- Purpose: a cord from a small servo closes four robot fingers by turning this wheel on their common shaft.
- Shaft: 5 mm square. The fingers on either side leave a 9 mm gap.
- Servo: a 10 mm spool, 30 mm from the shaft; 0.8 N m rated, 2.4 at stall. Count on 90% efficiency.
- The fingers need at least 1 N m, and turn 85 degrees. The cord must drive them both ways.
- Cord: braided, 1.2 mm, measured at its centre on the spool. It has to be anchored, as it would slip.
- The opening in the palm is 18.5 mm wide at the wheel.
- 60 a year; dry.

The servo's 0.8 N m must become 1 N m or more. A wheel of 15 mm at the cord's centre gives 0.8 × 1.5 × 0.9 = 1.08 N m. Its rims make it 17.4 mm across, which still fits the 18.5 mm opening.

At stall the torque is 3.2 N m and the cord pulls with 2.4 / 0.005 = 480 N. I make the wheel from 7075 aluminium, turned from bar and broached to 5.05 mm square, so that it slides onto the shaft with little play.

It is 8.6 mm wide, which leaves 0.4 mm between the fingers. The groove has a round floor 1.4 mm wide.

Both strands are knotted in one 4 mm hole on the side away from the spool. Each knot is about 3.6 mm across, and the wheel's faces stand only 0.2 mm from the fingers, so a 2.4 mm hole, which lets just the cord through, would leave the knots no room. The hole runs right through, with its middle 6 mm from the axis; this leaves 0.7 mm of metal outside it and 1.5 mm to the square. The two knots lie end to end in it and take 7.2 of its 8.6 mm, and the 1.4 mm groove is too narrow to let them out. They are tied before the fingers go on the shaft. With the fingers open, each strand wraps about 95 degrees of the wheel. After 85 degrees of closing, the shorter wrap still has about 10 degrees left. The hole reaches about 15 degrees to either side of its middle, so over the last 5 degrees the cord pulls straight on its knot. At stall the 0.7 mm of metal over the knot then bears 240 N on each side of the hole, over a length of 2.9 mm: about 120 MPa, where 7075-T6 yields near 500.

The part in CadQuery (millimetres):

```python
"""Knuckle pulley."""

import cadquery as cq

PULLEY_RIM = 2
GROOVE_PLAY = 0.2

FINGER_PITCH = 22
FINGER_W = 13
SHAFT_SIDE = 5
KNUCKLE_PULLEY_D = 15
CORD = 1.2
KNOT_HOLE, KNOT_R, KEY_PLAY = 4, 6, 0.05  # the hole takes both knots end to end; its middle lies so far from the axis
BETWEEN_FINGERS = FINGER_PITCH - FINGER_W - 0.4


def rope_groove(d, rope, z):
    return (
        cq.Workplane("XZ")
        .moveTo((d + GROOVE_PLAY) / 2 + PULLEY_RIM, z)
        .slot2D(2 * PULLEY_RIM + rope + GROOVE_PLAY, rope + GROOVE_PLAY)
        .revolve(360, (0, 0, 0), (0, 1, 0))
    )


def cord_wheel(d, width):
    return (
        cq.Workplane("XY")
        .circle(d / 2 + CORD)
        .extrude(width / 2, both=True)
        .cut(rope_groove(d, CORD, 0))
        .cut(
            cq.Workplane("XY")
            .moveTo(-KNOT_R, 0)
            .circle(KNOT_HOLE / 2)
            .extrude(width, both=True)
        )  # both strands are knotted in this hole
    )


def square_bar(play, length):
    return cq.Workplane("XY").box(SHAFT_SIDE + play, SHAFT_SIDE + play, length)


pulley = cord_wheel(KNUCKLE_PULLEY_D, BETWEEN_FINGERS).cut(square_bar(KEY_PLAY, 20))

result = pulley
```
